Rear half of a tilting camera head on a toy quadcopter. The head holds its own tilt servo, which must not shift in it. Datum: the tilt axis, x along it, y up, z forward; mm.
- Front half: joins at z 0. Rim 23 wide, y −13.5 to 11.6, corners cut by 1.8 above and 2.2 below. Bosses with pilots for 1.4 screws end at z 0, at (8.2, 7) and (−7.9, −9.2). Its pads stop the servo's front at z 3.06.
- Servo: 6.2 thick, x −5 to 8.6, y −10.4 to 3.1, output along +x on the axis, 15 mN m peak.
- Fixed trunnions: 6.4 diameter, entering from both sides to x ±9.6; cheeks at x ±11.8. Cables leave through the −x trunnion.
- The body is 12.3 above the axis and 15.7 behind it. The head turns from 4° up to 90° down.
- 100,000 yearly.

Play between servo and head would show as a shaking picture, so the clamp decides the inside. Ribs 1.2 mm thick form a cradle whose floor lies at z −3.1. With the front pads at 3.06 the 6.2 mm case is squeezed by 0.04 mm, while its sides keep 0.1 mm for easy fitting.

The shell is ABS, moulded with a 1.1 mm wall and 7.5 mm deep. Its back edges are rounded off in steps, so the top corner swings within 12 mm of the axis and passes under the body.

The seam runs through the tilt axis. Each half therefore holds half of both trunnion bores, 6.6 mm across, and neither half needs slides in its mould for them. Two wells, 5 mm across outside, let the screw heads sit 1.2 mm from the seam, so short screws reach the front half.

The part in FreeCAD (millimetres):

```python
"""Camera rear. Cradles the tilt servo."""

import math
import FreeCAD as App
import Part
from FreeCAD import Vector

WALL = 1.2
FINE_DRAFT = 0.6  # ribs, bores and bosses
PLAY = 0.1
SMALL_SCREW_CLEAR = 1.6  # thread-forming
SMALL_SCREW_WELL = 3.0
HEAD_X = 11.5
HEAD_TOP = 11.6
HEAD_BOTTOM = -13.5
HEAD_BACK = -7.5
HEAD_WALL = 1.1
HEAD_SCREWS = [(8.2, 7), (-7.9, -9.2)]
SERVO_X = (-5, 8.6)
SERVO_Y = (-10.4, 3.1)
SERVO_HALF = 3.1
TRUNNION_D = 6.4


def lean(height, draft=FINE_DRAFT):
    return height * math.tan(math.radians(draft))


def inset(points, by):
    """An anticlockwise polygon with every side moved inward."""
    moved = []
    for a, b, c in zip(points[-1:] + points[:-1], points, points[1:] + points[:1]):
        n = Vector(a[1] - b[1], b[0] - a[0], 0)
        m = Vector(b[1] - c[1], c[0] - b[0], 0)
        n.normalize()
        m.normalize()
        step = (n + m) * (by / (1 + n.dot(m)))
        moved.append((b[0] + step.x, b[1] + step.y))
    return moved


def blended(corners, blend):
    """A closed outline whose corners are rounded over the given length."""
    turns = []
    for k, b in enumerate(corners):
        ends = []
        for j in (k - 1, (k + 1) % len(corners)):
            way = corners[j] - b
            length = way.Length
            ends.append(b + way * (blend * min(1, 0.94 * length / (2 * blend)) / length))
        turns.append((ends[0], ends[0] + (b - ends[0]) * 0.58, ends[1] + (b - ends[1]) * 0.58, ends[1]))
    edges = []
    for turn, after in zip(turns, turns[1:] + turns[:1]):
        curve = Part.BezierCurve()
        curve.setPoles(list(turn))
        edges.append(curve.toShape())
        edges.append(Part.LineSegment(turn[3], after[0]).toShape())
    return Part.Wire(edges)


def symmetric(half):
    """The +x half of an outline, from bottom to top, completed by its mirror image."""
    return half + [(-x, y) for x, y in half[::-1]]


def rib(x0, x1, y0, y1, z0, z1):
    """A rectangle in plan at z0, raised to z1 and narrowing on the way."""
    points = [(x0, y0), (x1, y0), (x1, y1), (x0, y1)]
    low = [Vector(x, y, z0) for x, y in points]
    high = [Vector(x, y, z1) for x, y in inset(points, lean(abs(z1 - z0)))]
    walls = [[a, b, d, c] for a, b, c, d in zip(low, low[1:] + low[:1], high, high[1:] + high[:1])]
    faces = [Part.Face(Part.makePolygon(corners + corners[:1])) for corners in [low, high] + walls]
    return Part.makeSolid(Part.makeShell(faces))


def boss(x, y, root, tip, d):
    """A round boss, d across at its tip and wider by the draft at its root."""
    high = tip - root
    return Part.makeCone(d / 2 + lean(high), d / 2, high, Vector(x, y, root))


def screw_well(x, y, mouth, seat, end):
    """The well for a screw's head from mouth to seat, and its clearance hole on to end."""
    well = boss(x, y, mouth, seat, SMALL_SCREW_WELL)
    clearance = Part.makeCylinder(SMALL_SCREW_CLEAR / 2, end - mouth, Vector(x, y, mouth))
    return well.fuse(clearance)


def octagon(top, bottom, x, top_cut, bottom_cut):
    return symmetric([(x - bottom_cut, bottom), (x, bottom + bottom_cut), (x, top - top_cut), (x - top_cut, top)])


HEAD_SEAM = octagon(HEAD_TOP, HEAD_BOTTOM, HEAD_X, 1.8, 2.2)


def head_rear(wall=0.0):
    def rounded(by):
        return octagon(HEAD_TOP - by, HEAD_BOTTOM + by, HEAD_X - 0.1 - by / 5, 1.8, 2.2)

    levels = [
        (inset(HEAD_SEAM, wall), 0),
        (inset(rounded(0.2), wall), -3),
        (inset(rounded(1.7), wall * 0.9), -6 + wall * 0.6),
        (inset(rounded(4.5), wall * 0.5), HEAD_BACK + wall),
    ]
    outlines = [blended([Vector(x, y, z) for x, y in outline], 0.9) for outline, z in levels]
    return Part.makeLoft(outlines, True, True)


def trunnion_bores(lead_in=0.25):
    """A hole with a lead-in through each side wall."""
    r = TRUNNION_D / 2 + PLAY
    mouth = Vector(-HEAD_X - 0.02, 0, 0)
    along = Vector(1, 0, 0)
    bore = Part.makeCylinder(r, HEAD_WALL + 0.6, mouth, along)
    bore = bore.fuse(Part.makeCone(r + lead_in, r, lead_in, mouth, along))
    return [bore, bore.rotated(Vector(0, 0, 0), Vector(0, 0, 1), 180)]


(x0, x1), (y0, y1) = SERVO_X, SERVO_Y
housing = head_rear().cut(head_rear(HEAD_WALL))
cradle = [rib(x - WALL / 2, x + WALL / 2, HEAD_BOTTOM, y1 + 1.4, HEAD_BACK, -1) for x in (-2.5, 3)]
cradle.append(rib(x0 - 1.3, HEAD_X, -5.2, -5.2 + WALL, HEAD_BACK, -1))
wells = [boss(x, y, HEAD_BACK, 0, SMALL_SCREW_WELL + 2) for x, y in HEAD_SCREWS]
limit = head_rear(0.4)
features = [solid for feature in cradle + wells for solid in feature.common(limit).Solids]
housing = housing.multiFuse(features).removeSplitter()

servo = Part.makeBox(
    x1 - x0 + 2 * PLAY,
    y1 - y0 + 2 * PLAY,
    SERVO_HALF,
    Vector(x0 - PLAY, y0 - PLAY, -SERVO_HALF),
)
housing = housing.cut(servo)
for x, y in HEAD_SCREWS:
    housing = housing.cut(screw_well(x, y, HEAD_BACK, -WALL, 0))
for bore in trunnion_bores():
    housing = housing.cut(bore)

result = housing
Part.show(result)
```
